- Carries the coolant tap and nozzle above a band saw's front blade guide, and travels with it.
- Datum: the M8 screw that fixes the guide head to its bar. The post goes under this screw's head, against an upright flat 24 mm wide.
- Below: a guide roller turns directly underneath, its top 12.4 mm below the screw's axis.
- Nozzle elbow: its threaded stem, 9.7 mm in diameter and 15 long, passes through the post 65 mm above the screw. The tap screws 7 mm onto it from behind, so that elbow and tap grip the post between them.
- The elbow must not turn when the tap is worked by hand, or the nozzle would miss its hole in the guide head.
- Wet with coolant; 1,500 a year.

The post only has to hold a small tap at the right height, so it is a straight bar, 20 × 88 mm, laser-cut from mild steel plate. Its holes are drilled afterwards.

The fittings set the thickness. The elbow's stem is 15 mm long and the tap takes 7 of it, so a plate of 8 mm is gripped between them with the thread fully used. The stem's hole is 10 mm, a close fit.

Friction alone might let the elbow creep each time the tap is turned. An M4 thread therefore runs down from the post's top edge into the stem's hole, and a set screw in it locks the stem. In 8 mm plate this thread leaves 2 mm of steel on either side.

At the foot, a 9 mm hole takes the guide's own M8 screw, which saves a second fixing. The post ends 10 mm below that screw, and so clears the roller beneath by 2.4 mm.

The model, in build123d:

```python
"""Tap post. Z is up, and z = 0 lies 44 below the axis of the M8 screw; x = 0 is the face that lies against the guide head."""

from build123d import *

ADD = Mode.ADD
CUT = Mode.SUBTRACT
X, Y, Z = Vector(1, 0, 0), Vector(0, 1, 0), Vector(0, 0, 1)
ORIGIN = (0, 0, 0)


def at(point, way=Z, across=None):
    """The place with its origin at point, its z along way and its x along across."""
    way = Vector(way).normalized()
    guide = Vector(across) if across is not None else (Y if abs(way.X) > 0.9 else X)
    return Plane(origin=point, x_dir=guide - way * guide.dot(way), z_dir=way).location


def spot(frame, point=ORIGIN):
    return (frame * Pos(point)).position


def heading(frame, way):
    return spot(frame, way) - spot(frame)


def about(size, middle=0):
    return middle - size / 2, middle + size / 2


CLEAR = {3: 3.4, 4: 4.5, 5: 5.5, 6: 6.6, 8: 9, 10: 11, 12: 12.5, 16: 16.5}
HEAD_BOLT_Z = 44
POST_T = 8
POST_TOP = 122
TAP_Z = 109


def outline(corners):
    """A sketch through corners (x, y), or (x, y, radius) where they are rounded."""
    with BuildSketch() as sketch:
        with BuildLine():
            Polyline(*[corner[:2] for corner in corners], close=True)
        make_face()
        for x, y, radius in (corner for corner in corners if len(corner) > 2):
            fillet(sketch.vertices().sort_by_distance((x, y, 0))[0], radius)
    return sketch.sketch


def oblong(x, y, *radius):
    return [(x[0], y[0], *radius), (x[1], y[0], *radius), (x[1], y[1], *radius), (x[0], y[1], *radius)]


def prism(axis, shape, span, mode=ADD, taper=0, frame=Pos()):
    """Extrudes a sketch or a list of corners over span; its two coordinates are the other axes in their order."""
    plane, way = {"X": (Plane.YZ, X), "Y": (Plane.XZ, Y), "Z": (Plane.XY, Z)}[axis]
    sketch = outline(shape) if isinstance(shape, list) else shape
    length = span[1] - span[0]
    extrude(frame * Pos(way * span[0]) * plane.location * sketch, abs(length), dir=heading(frame, way * length).normalized(), taper=taper, mode=mode)


def bosses(diameter, places, way, length, mode=ADD):
    with Locations(*[at(place, way) for place in places]):
        Cylinder(diameter / 2, length, align=(Align.CENTER, Align.CENTER, Align.MIN), mode=mode)


def holes(diameter, places, way, depth):
    bosses(diameter, places, way, depth, CUT)


with BuildPart() as post:
    prism("X", oblong(about(20), (HEAD_BOLT_Z - 10, POST_TOP), 3), (-POST_T, 0))
    holes(CLEAR[8], [(0, 0, HEAD_BOLT_Z)], -X, POST_T)
    holes(10, [(0, 0, TAP_Z)], -X, POST_T)
    holes(4, [(-POST_T / 2, 0, POST_TOP)], -Z, POST_TOP - TAP_Z)

result = post.part
```
